Two of these, 10,000 a year, keep a 25 mm wide HTD 5M belt on a 30-tooth aluminium pulley that turns at up to 3,000 rpm both ways. With the end face of the teeth as datum, each sits on a 39 mm seat against that face and is held by a lip of the pulley rolled over it to 40.6 mm; the teeth measure 46.6 over their tips and 26 long, the belt's back runs at about 50 mm, and at one end a fixed plate, with a 60 mm opening centred on the pulley's axis, stands 4 mm from the face. The machine is washed down.

The belt only leans on its guide now and then, so thin sheet is enough: DC01, 1.21 thick, blanked, flared and pierced in a press, then zinc plated against the washing water.

At 51 across, the rim stands about 0.5 above the belt's back.

A flat disc would scrape the belt's edge with its corner. From 45 mm outward the flange therefore flares away by 10 degrees, which starts just inside the tooth tips and leads a wandering belt back in. The flare puts the rim's outer side 1.8 from the datum, 2.2 short of the fixed plate's face. The rim also lies 4.5 inside the edge of the plate's opening, so it runs about 5 clear of the plate.

Inside 45 it is flat, so it lies square on the ends of the teeth and the rolled lip has an even face to press on. The 39.1 bore slips over the seat with 0.1 of play. Both ends of the pulley take the same piece, turned round.

The model, in FreeCAD:

```python
"""Pulley flange."""

import math
import FreeCAD as App
import Part
from FreeCAD import Vector

PULLEY_SEAT_D = 39
GUIDE_D, GUIDE_T, GUIDE_FLAT_D, GUIDE_FLARE, GUIDE_PLAY = 51, 1.21, 45, 10, 0.1


def tan(degrees):
    return math.tan(math.radians(degrees))


def half_section(*points):
    """A profile of (radius, station) points, to be revolved about Z."""
    corners = [Vector(r, 0, z) for r, z in points]
    return Part.Face(Part.makePolygon(corners + corners[:1]))


def guide_face(rise, out_to):
    """One face of a pulley flange as (radius, height) points: flat, then flared away from the belt."""
    knee = GUIDE_FLAT_D / 2 - rise * tan(GUIDE_FLARE / 2)
    return [(knee, rise), (out_to, rise + (out_to - knee) * tan(GUIDE_FLARE))]


bore = (PULLEY_SEAT_D + GUIDE_PLAY) / 2
profile = half_section((bore, 0), *guide_face(0, GUIDE_D / 2), *reversed(guide_face(GUIDE_T, GUIDE_D / 2)), (bore, GUIDE_T))
flange = profile.revolve(Vector(0, 0, 0), Vector(0, 0, 1), 360)

result = flange
Part.show(result)
```
